Between an aluminium heat sink and five fully moulded power devices, air gaps must be filled so that heat gets across. The sink's flat face is 56 mm long and runs from its lower edge up to a fin at 20 mm; measured from its lower front corner, M3 screws pass at x 5, height 10.5 (a bridge rectifier, 13.8 x 10.8 mm, losing 2.7 W) and at x 17.7, 28.7, 39.7 and 50.7, height 15.1 (packages 10.2 x 15.9 mm, at most 2.5 W each). All the packages start 2.5 mm above the lower edge. The sink may be at 325 V, assembly is by hand, and 20,000 sets are built a year.

One sheet for all five devices is a single piece to place, and the screws locate it. I make it 56 x 19.8 mm, the full face up to just below the fin, so the four tall packages lie wholly on it. The bridge overhangs the sink's end by 1.9 mm.

The material is glass-backed, filled silicone, 0.3 mm thick. The silicone takes up unevenness under the screws, and the glass stops it from creeping out or being cut by an edge. With a conductivity of about 1.5 W/m·K, the 120 mm² under the bridge give 0.0003 / (1.5 x 0.00012) = 1.7 K/W, so its 2.7 W cost about 4.5 K.

Five 3.2 mm holes clear the M3 screws without baring much of the sink. The outline is a plain rectangle with 0.5 mm corners, which a steel-rule die cuts in one stroke.

The part in CadQuery (millimetres):

```python
"""Primary thermal pad. The sink's lower front corner is at x = 51, y = 0, and y is the height on its face.
The HOLE_Z heights count from SINK_LIFT below the sink's lower edge."""

import cadquery as cq

BOARD_HOLE = 3.2
SINK_LIFT = 1
PAD_T, PAD_H = 0.3, 19.8
TAB_HOLE_Z = 16.1
BRIDGE_HOLE_Z = 11.5
BRIDGE_X = 56
BOOST_DIODE_X = 79.7
SWITCH_XS = (68.7, 90.7, 101.7)
PRIMARY_SINK = ((51, 107), [(BRIDGE_X, BRIDGE_HOLE_Z)] + [(x, TAB_HOLE_Z) for x in (BOOST_DIODE_X, *SWITCH_XS)])


def make_pad(ends, screws):
    return (
        cq.Workplane("XY")
        .center(sum(ends) / 2, PAD_H / 2)
        .rect(ends[1] - ends[0], PAD_H)
        .extrude(PAD_T)
        .edges("|Z")
        .fillet(0.5)
        .cut(
            cq.Workplane("XY")
            .pushPoints([(x, z - SINK_LIFT) for x, z in screws])
            .circle(BOARD_HOLE / 2)
            .extrude(PAD_T)
        )
    )


result = make_pad(*PRIMARY_SINK)
```
